Design the tray of a plug-in mains supply, 100,000 a year. Datum: outer left, front, bottom corner; x right, y rearward, z up, in mm.

- Case: 82.5 × 40 × 260, nothing proud. A tab on the bay's floor, 2.5 wide at x 76.75 ± 0.25, enters from the rear to y 248.
- Fan: 40 square, 28 long, holes 32 apart, centre x 21.9, z 20, against the rear wall. Fingers must stay out.
- Circuit board: underside z 5, M3 points at (9.5, 31.5), (73, 31.5), (9.5, 63), (73, 95), (9, 161), (73.3, 161), (41, 225), (69.5, 244.5); its card edge leaves the rear at x 43.5–77.5.
- Latch spring: 1 thick, at z 18.5 on the right wall, riveted at y 65 and 74 with heads 0.5 high. It bends from y 59 forward and swings inward.
- Lid: fits between the side walls, with a rear flange to join.
- Front: takes the place of floor and walls to y 3.5, of the left wall above z 5 to y 16.6, and of the floor at x 6–76.5 to y 14. Its handle, centred at x 33, pulls 150 N forward through screws at (8, 20) and (74.5, 20).

Dry indoor use; earthed.

At this volume a progressive die pays, and pre-galvanised DX51D strip, 0.91 thick, needs no plating afterwards. Floor and both walls are one U. The fan is as tall as the case, so the floor is open beneath it. The rear wall folds from the left side and carries ring slots 4.2 wide as the finger guard. An ear on that wall steps in by one thickness and takes a screw through the lid's rear flange.

The right wall is cut open ahead of y 59 so that the spring can swing in. Behind that, a strip of wall is slit and pushed in 1.5 mm: 1.0 of spring plus 0.5 of rivet head then end flush. Its two holes are pierced after it is formed, so that they stay round.

Standoffs clinch into 5.4 holes. Screw seats are countersunk to keep the outside smooth. A keyway 3.5 wide and 13 long clears the bay's tab. The 150 N pull, off centre at x 33, puts only 94 N on the left floor screw and 56 N on the right.

The model, in FreeCAD:

```python
"""Base."""

import FreeCAD as App
import Part
from FreeCAD import Vector
from math import radians, tan

W, H, L = 82.5, 40, 260
T = 0.91                                            # the case's sheet, and its inner bend radius
M = T / 2
SEAM = 0.3
RELIEF = 2.4                                        # corners where two bends meet are notched
WALL_H = 39
RIM_Y = 3.5
SEAM_Y = 16.9
SCREW_Z = 33.9
RIGHT_SCREWS = (47.6, 238)
LEFT_SCREWS, FRAME_SCREWS = (47.6, 220), (10, 23)
FLOOR_SCREWS = ((8, 20), (W - 8, 20))
HEAD_D, FAN_HEAD_D, HEAD_H, COLLAR_H = 5.5, 6.4, 0.6, 1
JOGGLE_L = T / tan(radians(30))
REST_Y, REST_Z, REST_L, REST_W, REST_H = 34, 34.2, 12.6, 2, 1.2
DIAMONDS, DIAMOND_L, DIAMOND_H = ((44.4, 6.9), (33.7, 4.6)), 13, 3.8
CARD_SLOT = (4, 8)                                  # heights of the rear opening
KEYWAY_X, KEYWAY_L = (75, 78.5), 13                 # takes a tab on the bay's floor, which stops an upturned unit before its card edge strikes
SHELF_LIP = 4.5
LAP_X, LAP_Y = 6, 14                                # the front's tongue, level with this floor
LATCH_Z = 18.5
PAD_X, PAD_Y, PAD_L, PAD_W = W - 1.5, 59, 19, 13    # the leaf lies on a sunk pad, and bends over its front end
RIVETS = (65, 74)
RIVET_D = 2.5
FAN = 40
FAN_L = 28
FAN_PITCH = 32
FAN_X = 21.9
FAN_Y = L - T - FAN_L
NOTCH_X, NOTCH_Y = FAN_X + FAN / 2 + 0.5, FAN_Y - 0.7
FAN_SCREWS = [(FAN_X + i * FAN_PITCH / 2, H / 2 + k * FAN_PITCH / 2) for i in (-1, 1) for k in (-1, 1)]
GUARD_RINGS, GUARD_SLOT = ((13.8, 1.6), (19.1, 5)), 4.2    # outer radius of each ring of slots, and width of its spokes
EAR_X, EAR_Z, REAR_SCREW = (42.8, 53), (14, 35), (49, 24.5)    # ties the fan's wall to the cover
STANDOFF_D, STANDOFFS = 5.4, ((9.5, 31.5), (73, 31.5), (9.5, 63), (73, 95), (9, 161), (73.3, 161), (41, 225), (69.5, 244.5))
STUD = (34, 20)

RIGHTWARD, REARWARD, UP = Vector(1, 0, 0), Vector(0, 1, 0), Vector(0, 0, 1)


def skin(path, normal):
    """The face on the right of a middle line, as edges: straight runs, and the bends between them."""
    ways = [(b - a).normalize() for a, b in zip(path, path[1:])]
    right = lambda way: way.cross(normal) * M
    edges = []
    last = path[0] + right(ways[0])
    for corner, a, b in zip(path[1:], ways, ways[1:]):
        angle = a.getAngle(b)
        setback = 1.5 * T * tan(angle / 2)
        start = corner - a * setback + right(a)
        end = corner + b * setback + right(b)
        rise = start.distanceToPoint(end) / 2 * tan(angle / 4)
        middle = (start + end) * 0.5 + (a - b).normalize() * rise
        edges += [Part.LineSegment(last, start).toShape(), Part.Arc(start, middle, end).toShape()]
        last = end
    edges.append(Part.LineSegment(last, path[-1] + right(ways[-1])).toShape())
    return edges


def strip(path, along):
    """Bent sheet along a middle line; bends have an inner radius of T."""
    normal = Vector(along).normalize()
    right, left = skin(path, normal), skin(path[::-1], normal)
    ends = [
        Part.makeLine(a[-1].Vertexes[-1].Point, b[0].Vertexes[0].Point)
        for a, b in ((right, left), (left, right))
    ]
    section = Part.Wire(right + ends[:1] + left + ends[1:])
    return Part.Face(section).extrude(along)


def block(x0, x1, y0, y1, z0, z1):
    return Part.makeBox(x1 - x0, y1 - y0, z1 - z0, Vector(x0, y0, z0))


def prism(points, along):
    return Part.Face(Part.makePolygon(points + points[:1])).extrude(along)


def countersinks(part, places, into, head=HEAD_D):
    r = head / 2 - HEAD_H
    tools = [
        Part.makeCone(head / 2, r, HEAD_H, place, into).fuse(
            Part.makeCylinder(r, T - HEAD_H, place + into * HEAD_H, into)
        )
        for place in places
    ]
    return part.cut(tools)


def holes(part, places, into, d, depth):
    return part.cut([Part.makeCylinder(d / 2, depth, place, into) for place in places])


def bridge(part, y, z, length, width, depth, angle):
    """A strip of the right wall, slit along both sides and pushed in."""
    hump = [(0, -length / 2), (-depth, depth - length / 2), (-depth, length / 2 - depth), (0, length / 2)]
    outline = hump + [(u - T, v) for u, v in hump[::-1]]
    slit = block(-T, T, -length / 2, length / 2, -width / 2, width / 2)
    band = prism([Vector(u, v, -width / 2) for u, v in outline], UP * width)
    slit, band = [s.rotated(Vector(), RIGHTWARD, angle).translated(Vector(W, y, z)) for s in (slit, band)]
    return part.cut(slit).fuse(band)


front, window = RIM_Y + SEAM, PAD_W / 2
base = strip(
    [Vector(M, L, WALL_H), Vector(M, L, M), Vector(W - M, L, M), Vector(W - M, L, WALL_H)],
    REARWARD * (front - L),
)
base = base.cut([
    block(0, T, front, SEAM_Y, SHELF_LIP, H),
    block(LAP_X - SEAM, W - LAP_X + SEAM, front, LAP_Y + SEAM, 0, T),
    block(*KEYWAY_X, L - KEYWAY_L, L, 0, T),
])

# Fan wall folded from the left side, floor open under the fan, lip under the card edge
lip = strip(
    [Vector(NOTCH_X, L - 4, M), Vector(NOTCH_X, L - M, M), Vector(NOTCH_X, L - M, CARD_SLOT[0])],
    RIGHTWARD * (KEYWAY_X[0] - NOTCH_X),
)
fan_wall = strip(
    [Vector(M, L - 4, RELIEF), Vector(M, L - M, RELIEF), Vector(NOTCH_X - 0.3, L - M, RELIEF)],
    UP * (WALL_H - RELIEF),
)
fan_corners = []
corner_w, corner_h = FAN - FAN_PITCH - 0.2, FAN - FAN_PITCH
for x, z in FAN_SCREWS:
    corner = block(x - corner_w / 2, x + corner_w / 2, L - T, L, z - corner_h / 2, z + corner_h / 2)
    edges = [e for e in corner.Edges if abs(e.tangentAt(e.FirstParameter).y) > 0.9]
    fan_corners.append(corner.makeFillet(1, edges))
ear = strip(
    [
        Vector(NOTCH_X - 0.3, L - M, EAR_Z[0]),
        Vector(EAR_X[0], L - M, EAR_Z[0]),
        Vector(EAR_X[0] + JOGGLE_L, L - T - M, EAR_Z[0]),
        Vector(EAR_X[1], L - T - M, EAR_Z[0]),
    ],
    UP * (EAR_Z[1] - EAR_Z[0]),
)
base = base.cut(block(0, NOTCH_X, NOTCH_Y, L, 0, RELIEF))
base = base.cut(block(0, W - T, L - 4, L, 0, H))
base = base.cut(block(0, W, L - 4, L, 0, RELIEF))
base = base.multiFuse([lip, fan_wall, ear] + fan_corners).removeSplitter()

fan_centre = Vector(FAN_X, L - T, H / 2)
guard_z, guard_w, guard_h = (RELIEF + WALL_H) / 2, FAN - 3.5, WALL_H - RELIEF - 3
guard = block(FAN_X - guard_w / 2, FAN_X + guard_w / 2, L - T, L, guard_z - guard_h / 2, guard_z + guard_h / 2)
for radius, spoke in GUARD_RINGS[::-1]:
    reach = radius + 0.5
    ring = Part.makeCylinder(radius, T, fan_centre, REARWARD).cut([
        Part.makeCylinder(radius - GUARD_SLOT, T, fan_centre, REARWARD),
        block(FAN_X - reach, FAN_X + reach, L - T, L, H / 2 - spoke / 2, H / 2 + spoke / 2),
        block(FAN_X - spoke / 2, FAN_X + spoke / 2, L - T, L, H / 2 - reach, H / 2 + reach),
    ])
    base = base.cut(ring.rotated(fan_centre, REARWARD, 45).common(guard))

# Latch window, and two small windows
outline = [(front, -7), (7, -7), (7, -13.5), (12, -13.5), (PAD_Y, -window), (PAD_Y, window), (12, 15), (front, 15)]
base = base.cut(prism([Vector(W - T, y, LATCH_Z + z) for y, z in outline], RIGHTWARD * T))
for y, z in DIAMONDS:
    outline = [(-DIAMOND_L / 2, 0), (0, -DIAMOND_H / 2), (DIAMOND_L / 2, 0), (0, DIAMOND_H / 2)]
    base = base.cut(prism([Vector(W - T, y + u, z + v) for u, v in outline], RIGHTWARD * T))

# Two lanced bridges: the latch's pad, held along its top and bottom, and a rest for the cover
base = bridge(base, PAD_Y + PAD_L / 2, LATCH_Z, PAD_W + 2 * (W - PAD_X), PAD_L, W - PAD_X, 90)
base = bridge(base, REST_Y, REST_Z, REST_L, REST_W, REST_H, 0)

base = countersinks(base, [Vector(0, y, SCREW_Z) for y in LEFT_SCREWS + FRAME_SCREWS[1:]], RIGHTWARD)
base = countersinks(base, [Vector(W, y, SCREW_Z) for y in RIGHT_SCREWS], -RIGHTWARD)
base = countersinks(base, [Vector(x, y, 0) for x, y in FLOOR_SCREWS], UP)
base = countersinks(base, [Vector(x, L, z) for x, z in FAN_SCREWS], -REARWARD, FAN_HEAD_D)

# Drawn collar, tapped M3, behind the face that the screw enters. It holds nearly four turns, tightened to 0.4 Nm.
x, z = REAR_SCREW
base = base.fuse(Part.makeCylinder((3 + T) / 2, COLLAR_H, Vector(x, L - 2 * T, z), -REARWARD))
base = holes(base, [Vector(x, L - T, z)], -REARWARD, 3, T + COLLAR_H)

base = holes(base, [Vector(PAD_X, y, LATCH_Z) for y in RIVETS], -RIGHTWARD, RIVET_D + 0.1, T)

# Seats of the self-clinching M3 standoffs and M4 earth stud
base = holes(base, [Vector(x, y, 0) for x, y in STANDOFFS], UP, STANDOFF_D, T)
base = holes(base, [Vector(*STUD, 0)], UP, 4, T)

result = base.removeSplitter()
Part.show(result)
```
